A dark rubbing band runs round a yellow vehicle body at mid-height and takes the scuffs of passing tool trolleys. This part is its stretch round one corner of the control end.

- It lies on painted sheet steel: a side wall, a 45° corner face about 106 mm long, and the end wall. Both bends have a 10 mm outside radius.
- It starts at the joint of the removable side panel, 125 mm before the first bend, and must not bridge that joint.
- On the end wall it ends before a screen recess that begins 329 mm past the second bend.
- Its middle is 163 mm above the floor. A switch panel above begins at 219 mm, a safety edge below ends at 66 mm.
- No holes in the body wall. Indoors, 5 to 40 °C, wiped with mild cleaner.
- 120 a year, half of them for the opposite corner.

A band that may have no screws must lie on the wall without pulling at its glue. ABS sheet 1 mm thick is laser-cut to a strip and bent hot over a form with the body's own 10 mm radius. Bent cold, its surface would stretch by 0.5 / 10.5, nearly 5%, and part of that would spring back and lift the ends.

The strip is 27 mm high. It is cut square at the panel joint, so the side panel comes off by itself. On the end wall it finishes in a half-round tip, which has no corner to catch and peel. The tip stops 16 mm short of the screen recess.

The section is the same above and below its middle line, so one shape turned over serves the opposite corner, and one form bends both.

The part in CadQuery (millimetres):

```python
"""Control band. x and y are measured from the middle of the vehicle; z = 0 is the band's own middle, 163 mm above the floor."""

import math
import cadquery as cq

WIDTH = 1000
LENGTH = 2100
CLIP = 75
SKIN, SKIN_R = 2, 8  # sheet, and the inside radius of the skins
SEAM_Y = 850
BAND_H = 27
BAND_T = 1
BAND_END_X = {"control": 112, "plain": 250}
SIDE_X, END_Y = WIDTH / 2, LENGTH / 2
OUTER_R = SKIN_R + SKIN


def octagon(inset):
    """The outline of body and deck, so far inside; anticlockwise from the +x side."""
    x, y, c = SIDE_X - inset, END_Y - inset, CLIP - inset * (2 - math.sqrt(2))
    half = [(x, c - y), (x, y - c), (x - c, y), (c - x, y)]
    return half + [(-u, -v) for u, v in half]


end = "control"

tip = BAND_END_X[end] + BAND_H / 2


def corner(inset, r):
    """A block filling the octagon's corner from the seam to the tip, its two bends rounded to r."""
    side, back = octagon(inset)[1:3]
    return (
        cq.Workplane("XY", origin=(0, 0, -BAND_H / 2))
        .polyline([(tip, SEAM_Y), (side[0], SEAM_Y), side, back, (tip, back[1])])
        .close()
        .extrude(BAND_H)
        .faces(">(1, 1, 0)")
        .edges("|Z")
        .fillet(r)
    )


round_end = (
    cq.Workplane("XZ", origin=(tip, END_Y, 0))
    .circle(BAND_H / 2)
    .extrude(-BAND_T)
)
band = corner(-BAND_T, OUTER_R + BAND_T).cut(corner(0, OUTER_R)).union(round_end)

result = band
```
